This plate holds the cleaning pad of a suction window robot and lets it follow the glass. Datum: robot centre, heights with the robot on the glass, mm.

The pad's top is at 4; its hook-and-loop tape adds 1.5. The pad's opening is 92 x 170. The chassis is at 11.5, with a 26 inlet at the centre that fingers must not reach. A silicone lip seals between plate and chassis; its foot is a ring 106 x 192 outside, 4 wide and 1.4 high. Inside the lip and the pad's opening the fan draws up to 3 kPa of suction.

Guide holes in the chassis at (±74, ±84), levels 20 to 22: one is 5.7, three are 6.7. Springs of 8.2 outside diameter there push down with 5.3 N in all. Allow 1.5 of drop and 1.1 of rise.

Keep clear of the drives (|x| over 73.4, |y| under 62), of their gear cases, which reach in to |x| 61.4 at level 9.4 and above, and of 15.6 sleeves at (±108, ±108). A screwdriver must pass at (±100, ±84), (76, 104) and (-76, -104). 50,000 a year.

The springs ask for little, 5.3 N in all. The suction asks for more: on the strip between bead and lip, some 4000 mm², 3 kPa lifts the plate with about 12 N, which the tape beside it passes to the pad. Spread round the strip, with a lever of 8 mm, that is only about 0.2 MPa in a 2.4 mm plate. Such a plate in ABS moulds cheaply in one draw.

The springs alone would not hold the pad down against those 12 N; the suction under the pad does. It fades from the opening to the pad's edge, 24 mm or more away. If it fades evenly, half of 3 kPa on some 14,000 mm² draws the pad to the glass with about 21 N.

The outline is 220 mm square, notched for the drives and cut off at the corner sleeves. Four posts rise through the chassis. The one in the 5.7 mm hole locates the plate, and the loose holes keep the other three from binding. Screws in their tops, 2.2 x 6.5 with 8 mm flange heads that can't slip through the holes, stop the drop, and short ribs stop the rise. The posts are hollow from below against sinks.

Two low ridges grip the foot of the silicone lip. On the underside a rim hides the tape, and a bead round the pad's opening presses into the pad, so that no air leaks in through the tape.

The centre is a grille dished 1.5 mm toward the glass, which gives the air more height under the inlet. Its 90 holes of 2.8 mm pass 554 mm², a little more than the inlet. Six 7.8 mm holes let the screwdriver through.

The part in FreeCAD (millimetres):

```python
"""Pad carrier, drawn sprung out as it is off the glass: with the robot on the glass, all its levels are 1.5 mm higher."""

import math
import FreeCAD as App
import Part
from FreeCAD import Vector

DRAFT = 0.6


def four(x, y):
    return [(x, y), (-x, y), (-x, -y), (x, -y)]


def polar(radius, angle):
    return (radius * math.cos(math.radians(angle)), radius * math.sin(math.radians(angle)))


SHELL_SCREWS = [*four(100, 84), (76, 104), (-76, -104)]
FLOOR_Z = 11.5
FLOAT, FLOAT_TRAVEL = 1.5, 2.6
PAD_HALF, PAD_NOTCH, PAD_CORNER, PAD_RADIUS, PAD_OPENING = 110, (70.5, 66), 196, 3, (92, 170, 10)
CLOTH = 2
SPONGE = 2
TAPE = 0.75
CARRIER_Z, CARRIER_THICK = CLOTH + SPONGE + 2 * TAPE - FLOAT, 2.4
CARRIER_TOP = CARRIER_Z + CARRIER_THICK
CARRIER_POSTS = four(74, 84)
POST_Z = 22
SEAL_SIZE = (106, 192)
SEAL_WIDTH = 4
SEAL_FOOT = 1.4
GRILLE_RINGS = [(5, 6), (10, 12), (15, 18), (20, 24), (25, 30)]  # radius, holes
SMALL_PILOT = 1.75


def outline(points, radius, z, inset=0):
    """A counterclockwise polygon with round corners, at level z; the inset moves all its sides inward."""
    points = [Vector(x, y, z) for x, y in points]
    corners = []
    for k, point in enumerate(points):
        u = (point - points[k - 1]).normalize()
        v = (points[(k + 1) % len(points)] - point).normalize()
        nu, nv = Vector(u.y, -u.x, 0), Vector(v.y, -v.x, 0)  # outward normals of the two sides
        spread = (nu + nv) * (1 / (1 + nu.dot(nv)))
        if radius:
            bend = radius if u.cross(v).z > 0 else -radius
            centre = point - spread * bend
            middle = (nu + nv).normalize()
            corners.append([centre + n * (bend - inset) for n in (nu, middle, nv)])
        else:
            corners.append([point - spread * inset])
    edges = []
    for k, corner in enumerate(corners):
        edges.append(Part.LineSegment(corners[k - 1][-1], corner[0]).toShape())
        if radius:
            edges.append(Part.Arc(*corner).toShape())
    return Part.Wire(edges)


def pull(points, radius, start, end, draft=DRAFT):
    """Extrudes an outline from one level to another; it narrows by the draft on its way."""
    inset = abs(end - start) * math.tan(math.radians(draft))
    return Part.makeLoft([outline(points, radius, start), outline(points, radius, end, inset)], True, True)


def pads(width, length):
    return four(width / 2, length / 2)


def discs(diameter, spots, start, end, draft=DRAFT):
    height = abs(end - start)
    tip = diameter / 2 - height * math.tan(math.radians(draft))
    return [Part.makeCone(diameter / 2, tip, height, Vector(x, y, start), Vector(0, 0, end - start)) for x, y in spots]


def bore(diameter, spots, start, end):
    return [
        Part.makeCylinder(diameter / 2, abs(end - start), Vector(x, y, start), Vector(0, 0, end - start))
        for x, y in spots
    ]


def pad_points(inset=0):
    """The outline that carrier and pad share, notched for the drives and cut off at the corner sleeves."""
    edge, cut, (x, y) = PAD_HALF - inset, PAD_CORNER - PAD_HALF - 0.4 * inset, (PAD_NOTCH[0] - inset, PAD_NOTCH[1] + inset)
    quarter = [(x, y), (edge, y), (edge, cut), (cut, edge)]
    half = quarter + [(-a, b) for a, b in quarter[::-1]]
    return half + [(-a, -b) for a, b in half]


def seal_line(grow):
    return pads(SEAL_SIZE[0] + 2 * grow, SEAL_SIZE[1] + 2 * grow), 16 + grow


stop, bead, (width, length, radius) = FLOOR_Z - FLOAT_TRAVEL, CARRIER_Z - 2 * TAPE - 0.3 * SPONGE, PAD_OPENING

carrier = pull(pad_points(), PAD_RADIUS, CARRIER_Z, CARRIER_TOP)
carrier = carrier.fuse(pull(pad_points(), PAD_RADIUS, CARRIER_Z, CARRIER_Z - 2 * TAPE))
carrier = carrier.cut(pull(pad_points(1.8), 2, CARRIER_Z - 2 * TAPE, CARRIER_Z))
# A bead presses into the sponge, so that no air comes in through the hook-and-loop tape
carrier = carrier.fuse(pull(pads(width + 3.6, length + 3.6), radius + 1.8, CARRIER_Z, bead))
carrier = carrier.cut(pull(pads(width + 1.2, length + 1.2), radius + 0.6, bead, CARRIER_Z))
# Groove that grips the seal's foot
carrier = carrier.fuse(pull(*seal_line(1.25), CARRIER_TOP, CARRIER_TOP + SEAL_FOOT - 0.1))
carrier = carrier.cut(pull(*seal_line(-0.25), CARRIER_TOP + SEAL_FOOT, CARRIER_TOP, 0))
carrier = carrier.fuse(pull(*seal_line(0.25 - SEAL_WIDTH), CARRIER_TOP, CARRIER_TOP + SEAL_FOOT - 0.1, 0))
carrier = carrier.cut(pull(*seal_line(-1.25 - SEAL_WIDTH), CARRIER_TOP + SEAL_FOOT, CARRIER_TOP))
# Guide posts and the stops of its travel
carrier = carrier.fuse(discs(5.7, CARRIER_POSTS, CARRIER_TOP, POST_Z))
block = pull(pads(8, 1.5), 0, CARRIER_TOP, stop)
carrier = carrier.fuse([block.translated(Vector(x, y, 0)) for x, y in four(46, 105)])
carrier = carrier.cut(bore(SMALL_PILOT, CARRIER_POSTS, POST_Z, POST_Z - 7.5))
carrier = carrier.cut(discs(2.8, CARRIER_POSTS, CARRIER_Z, POST_Z - 9))
# Inlet grille, dished toward the glass, and holes to reach the shell's screws
carrier = carrier.fuse(discs(66, [(0, 0)], CARRIER_Z, CARRIER_Z - 1.5, 50)).removeSplitter()
carrier = carrier.cut(discs(66, [(0, 0)], CARRIER_TOP, CARRIER_TOP - 1.5, 50))
grille = [polar(r, 360 * k / n) for r, n in GRILLE_RINGS for k in range(n)]
carrier = carrier.cut(bore(2.8, grille, CARRIER_Z - 1.5, CARRIER_TOP))
carrier = carrier.cut(bore(7.8, SHELL_SCREWS, CARRIER_Z, CARRIER_TOP))

result = carrier.removeSplitter()
Part.show(result)
```
